A user opens and shuts a laboratory instrument's door with this, often in gloves.

- It mounts upright on the door's flat front face. Two M4 screws come through the door from inside, 96 mm apart, and stand 5 mm proud of the face.
- The screw line is 11 mm from the door's free edge. Nothing may pass that edge. The face is flat up to 2.4 mm from it, then rounds off into the bend.
- Opening takes about 15 N and shutting about 21 N. Allow 30 N in either direction at the middle.
- It may stand up to 30 mm off the door.
- Solvent splashes and 70% ethanol.
- The maker can have simple patterns made, but no hardened dies.
- Quantity: 200 a year.

Gloved fingers need a rounded bar with room behind it. I shape a bow whose grip is 13.5 mm wide and 9 mm thick, with 17 mm between it and the door. It stands 26 mm off the face.

A rounded bow like this would be slow to mill, and 200 a year doesn't justify a die. Sand casting in A356 suits it: the pattern parts along the bow's flat side view, and the oval sections draw from the sand.

Each leg ends in a round foot, 21 mm across at the door, which spreads the clamping load and stays 0.5 mm inside the door's edge. Its rim overhangs the door's rounded bend by 1.9 mm, which leaves a gap of up to 0.9 mm there; the rest of the foot bears on the flat. The feet are faced after casting and tapped M4, 6.5 mm deep, for the 5 mm of screw. About 2 mm of metal remains round the thread.

With 30 N at the middle, taken as a beam on two supports, the grip sees 720 N mm over 107 mm³, or 7 MPa. Powder coat keeps the solvents off.

The part in CadQuery (millimetres):

```python
"""Handle. z = 0 is the door's face, and z points away from it; x runs up the door from midway between the screws, and y (AFT) across it."""

from math import cos, radians, sin, tan
import cadquery as cq

AFT = (0, 1, 0)
HANDLE_PITCH = 96


def tapped(d, core, deep, more, point=118):
    """A tapped hole's cutter, up from the origin; deep is the depth of the full diameter."""
    tip = core / 2 / tan(radians(point / 2))
    return (
        cq.Workplane("XZ")
        .polyline([
            (0, 0),
            (d / 2, 0),
            (d / 2, deep),
            (core / 2, deep),
            (core / 2, deep + more),
            (0, deep + more + tip),
        ])
        .close()
        .revolve(360, (0, 0), (0, 1))
    )


def handle_body():
    half = HANDLE_PITCH / 2
    bow = [(half, 1, 90, 11, 10), (half - 0.5, 8, 82, 9.5, 8.5), (half - 4, 15.5, 45, 8.5, 7.5), (half - 12, 19.5, 14, 9.5, 7.5), (half - 28, 21.3, 3, 12.5, 8.5)]
    stations = [(-x, z, a, w, t) for x, z, a, w, t in bow] + [(0, 21.6, 0, 13.5, 9)] + [(x, z, -a, w, t) for x, z, a, w, t in bow[::-1]]
    sections = []
    for x, z, angle, wide, thick in stations:
        plane = cq.Plane((x, 0, z), AFT, (cos(radians(angle)), 0, sin(radians(angle))))
        sections.append(cq.Workplane(plane).ellipse(wide / 2, thick / 2).val())
    body = cq.Workplane(obj=cq.Solid.makeLoft(sections))

    foot = (
        cq.Workplane("XZ")
        .polyline([(0, 0), (10.5, 0), (9.8, 2.5), (0, 4.5)])
        .close()
        .revolve(360, (0, 0), (0, 1))
        .rotate((0, 0, 0), (0, 0, 1), 30)
    )
    for x in (-half - 4, half + 4):
        body = body.union(foot.translate((x, 0, 0)))
    return body


handle = handle_body()
for s in (-1, 1):
    handle = handle.cut(tapped(4, 3.3, 6.5, 1.1).translate((s * HANDLE_PITCH / 2, 0, 0)))

result = handle
```
